Where a cross tube of 16 mm meets a drone's 20 mm landing leg, a clamp in two halves joins them, and this is the half without the threads, used at all four joints and needed 4,000 times a year. With the crossing of the tube axes as datum, both axes lie in the parting plane, the cross tube running along −x and the leg rising 10.3° from the y axis toward it; the other half takes three 4.2 mm thread-forming screws at (−21, 16), (−16.5, −16) and (17.5, 3), and has a peg that pins the cross tube. A hard landing pulls about 170 N along the cross tube, in mud, rain and crop spray.

The clamp has to grip two tubes at an odd angle, which a mould gives for nothing. I use PA6-GF30: stiff, tough in a knock, and it doesn't rust.

Each seat is a half-round trough, 54 mm long on the leg and reaching 48 mm along the cross tube, with a 3.5 mm wall. The half stops 0.4 mm short of the parting plane, so the screws close on the tubes and not on plastic, even if a tube is slightly small. It also means that no trough passes the half circle, and the mould opens straight, without slides.

A 4 mm web fills the corners between the two troughs. It carries the three screws in 4.5 mm clearance holes, spread round the crossing so that each trough is drawn down from both sides. The web also stiffens the joint when a landing spreads the legs.

CAD program (FreeCAD, mm):

```python
"""Tee front."""

import math
import FreeCAD as App
import Part
from FreeCAD import Vector

FAR = 1000
CLEAR = {3: 3.4, 4: 4.5, 5: 5.5, 6: 6.6}
DECK_Z = 447  # centre of the beams and arms above the floor
CORNER_X, CORNER_Y = 155.5, 265
BEAM_H = 55
BEAM_WALL = 2.5
BLOCK_H = BEAM_H - 2 * BEAM_WALL - 0.3  # slides into the beams
LEG_D = 20
LEG_SPLAY = 10.5
LEG_TOP = (4.5, 4.5)  # from the corner
KNEE_Z = 135
CROSS_TUBE_D = 16
TEE_REACH, TEE_HALF, TEE_WALL, TEE_SPLIT, TEE_WEB = 48, 27, 3.5, 0.4, 4
TEE_SCREWS = [(-21, 16), (-16.5, -16), (17.5, 3)]


def tan(degrees):
    return math.tan(math.radians(degrees))


def cos(degrees):
    return math.cos(math.radians(degrees))


def sin(degrees):
    return math.sin(math.radians(degrees))


def outline(points, radius, height, z):
    """A polygon with rounded corners, extruded upward from z."""
    corners = [Vector(x, y, z) for x, y in points]
    prism = Part.Face(Part.makePolygon(corners + corners[:1])).extrude(Vector(0, 0, height))
    return prism.makeFillet(radius, [e for e in prism.Edges if e.BoundBox.ZLength > height / 2])


LEG_HEAD = Vector(CORNER_X + LEG_TOP[0], CORNER_Y + LEG_TOP[1], DECK_Z - BLOCK_H / 2)
KNEE_Y = LEG_HEAD.y + (LEG_HEAD.z - KNEE_Z) * tan(LEG_SPLAY)  # the legs spread as much lengthwise as sideways


def on_leg(y, z):
    """A point in the plane of the right landing tube."""
    return Vector(LEG_HEAD.x + (LEG_HEAD.z - z) * tan(LEG_SPLAY), y, z)


LEG_WAY = (on_leg(KNEE_Y, KNEE_Z) - LEG_HEAD).normalize()
TEE_ANGLE = math.degrees(math.asin(LEG_WAY.x))
TEE_LEG = Vector(-sin(TEE_ANGLE), cos(TEE_ANGLE), 0)  # up the leg; the cross tube runs toward -X
CROSS = Vector(-1, 0, 0)

tee = Part.makeCylinder(LEG_D / 2 + TEE_WALL, 2 * TEE_HALF, TEE_LEG * -TEE_HALF, TEE_LEG)
tee = tee.fuse(Part.makeCylinder(CROSS_TUBE_D / 2 + TEE_WALL, TEE_REACH, Vector(0, 0, 0), CROSS))
tee = tee.common(Part.makeBox(FAR, FAR, FAR, Vector(-FAR / 2, -FAR / 2, TEE_SPLIT)))

top, low = TEE_LEG * (TEE_HALF - 1), TEE_LEG * (1 - TEE_HALF)
web = [(top.x - 12, top.y - 2), (-TEE_REACH + 6, 9), (-TEE_REACH + 6, -9), (low.x - 14, low.y - 2), (low.x + 8, low.y + 2), (23, -4), (21, 11), (top.x + 8, top.y + 1)]
tee = tee.fuse(outline(web, 2, TEE_WEB, TEE_SPLIT)).removeSplitter()

tee = tee.cut(Part.makeCylinder(LEG_D / 2, FAR, TEE_LEG * (-FAR / 2), TEE_LEG))
tee = tee.cut(Part.makeCylinder(CROSS_TUBE_D / 2, FAR, Vector(0, 0, 0), CROSS))
for x, y in TEE_SCREWS:
    tee = tee.cut(Part.makeCylinder(CLEAR[4] / 2, FAR, Vector(x, y, -FAR / 2)))

result = tee
Part.show(result)
```
